A measuring machine's bridge is driven along the right edge of its stone table, and this part encloses that drive from below, outside and above. Datum: the table's top front right corner; x right, y back, z up.

- Table underside at z -300, with M6 threads at x -25, y 100 to 1700 every 400.
- End caps lap outside: inner faces at x 178.5, z 183.5, y 1.5 and y 1898.5. Their M4 screws enter at y 29 and 1880, z -260 and 150.
- The moving column's side is at x 131. Its base, below z 175, reaches x 167.
- A drag chain lies at z -300, reaches x 171 and is held by M4 screws at x 129 and 153, y 860.
- Hands must reach the drive (y 1565 to 1775, z -194 to -74), the belt tightener (y 235 to 335, z -134) and, with the bridge parked, adjusters up to z 35.

Dry room, 100 a year.

One folded sheet can be floor, side and top lip together, so there are no seams to align over 1.9 m. I use 3 mm DC01, laser cut, bent three-sided and powder coated; 100 a year doesn't pay for a press tool.

The floor laps 40 mm under the table and doubles as the chain's tray. Its fixing holes are slots with 4 mm of movement. The side's outer face is at x 178.3, which leaves 0.2 mm inside the caps, 8 mm to the column's base and 4 mm to the chain. The lip stops at x 142, 11 mm from the column, and its underside clears the base by 5 mm.

Two openings of 400 x 290 mm, centred at y 330 and 1600, reach from z -220 to 70 and so take in drive, tightener and adjusters. The 3 mm wall holds M4 threads for their covers and the caps.

CAD program (CadQuery, mm):

```python
"""Outer wall. Its floor is the tray of the Y cable chain; drive, belt and adjusters are served through two hatches.

Origin: the table's top front left corner, 1385 left of the brief's datum; x right, y back, z up.
"""

import cadquery as cq

BOTH = (-1, 1)
CLEAR = {3: 3.4, 4: 4.5, 5: 5.5, 6: 6.6, 8: 9, 10: 11}
TRAVELS = ((-485, 515), (-318, 532), (-600, 0))
OVERRUNS = (25, 14, 5)
STROKES = (25, 10, 10)
RANGES = [(low - more, high + more) for (low, high), more in zip(TRAVELS, OVERRUNS)]
HARD_ENDS = [(low - more, high + more) for (low, high), more in zip(RANGES, STROKES)]
TABLE_W, TABLE_D, TABLE_T, TABLE_TOP = 1385, 1800, 300, 725
BRIDGE_Y = 880
HOUSING_X, HOUSING_D, HOUSING_TOP = (1190, 1565), 1900, 910
OPENING_X = (1246, 1527)  # the slot that the column runs in; this wall's lip ends at its right edge
SHEET, BEND_R, LAP, WALL_T = 1.5, 1.5, 0.2, 3
HATCH, HATCH_YS, HATCH_Z = (400, 290), (330, 1600), -75
FRONT_CAP_D = 58
REAR_CAP_D = 40
HOUSING_FLOOR_X = 1345
ARM_W = 40
Y_CHAIN_X, CHAIN_AT = 141, -40

DOOR_LAP = 16
WALL_IN = SHEET + LAP
WALL_X, WALL_TOP = (HOUSING_X[0] + WALL_IN, HOUSING_X[1] - WALL_IN), HOUSING_TOP - TABLE_TOP - WALL_IN
WALL_Y = (SHEET + BEND_R, HOUSING_D - SHEET - BEND_R)

# Screws in the floor, as (x, y)
FLOOR_SCREWS = [(HOUSING_FLOOR_X + 15, y) for y in range(100, TABLE_D, 400)]
CHAIN_END = sum(HARD_ENDS[0]) / 2 + ARM_W / 2  # along the chain: its fixed end
CHAIN_SCREWS = [(TABLE_W + Y_CHAIN_X + k * 12, BRIDGE_Y + CHAIN_AT + CHAIN_END - 15) for k in BOTH]

# Hatches and screws in the upright wall, as (y, z)
HATCHES = [(y, HATCH_Z) for y in HATCH_YS]  # the tensioner's and the drive's
HATCH_SCREWS = [
    (y + a * (HATCH[0] - DOOR_LAP) / 2, z + b * (HATCH[1] + DOOR_LAP) / 2)
    for y, z in HATCHES
    for a in (-1, 0, 1)
    for b in BOTH
]
CAP_SCREWS = [(y, z) for y in (FRONT_CAP_D / 2, HOUSING_D - REAR_CAP_D / 2) for z in (-260, 150)]

floor = -TABLE_T - WALL_T
inner_r, outer_r = WALL_T, 2 * WALL_T

# The bent sheet: floor, upright wall and top lip
wall = (
    cq.Workplane("XZ", origin=(0, WALL_Y[0], 0))
    .moveTo(HOUSING_FLOOR_X, floor)
    .lineTo(WALL_X[1] - outer_r, floor)
    .tangentArcPoint((outer_r, outer_r))
    .lineTo(WALL_X[1], WALL_TOP - outer_r)
    .tangentArcPoint((-outer_r, outer_r))
    .lineTo(OPENING_X[1], WALL_TOP)
    .lineTo(OPENING_X[1], WALL_TOP - WALL_T)
    .lineTo(WALL_X[1] - outer_r, WALL_TOP - WALL_T)
    .tangentArcPoint((inner_r, -inner_r))
    .lineTo(WALL_X[1] - WALL_T, floor + outer_r)
    .tangentArcPoint((-inner_r, -inner_r))
    .lineTo(HOUSING_FLOOR_X, floor + WALL_T)
    .close()
    .extrude(-(WALL_Y[1] - WALL_Y[0]))
)

side = cq.Workplane("YZ", origin=(WALL_X[1], 0, 0))
hatches = side.pushPoints(HATCHES).rect(*HATCH).extrude(-WALL_T).edges("|X").fillet(12)
threads = side.pushPoints(HATCH_SCREWS + CAP_SCREWS).circle(4 / 2).extrude(-WALL_T)

bottom = cq.Workplane("XY", origin=(0, 0, floor))
floor_slots = bottom.pushPoints(FLOOR_SCREWS).slot2D(4 + CLEAR[6], CLEAR[6], 90).extrude(WALL_T)
chain_holes = bottom.pushPoints(CHAIN_SCREWS).circle(CLEAR[4] / 2).extrude(WALL_T)

result = wall.cut(hatches).cut(threads).cut(floor_slots).cut(chain_holes)
```
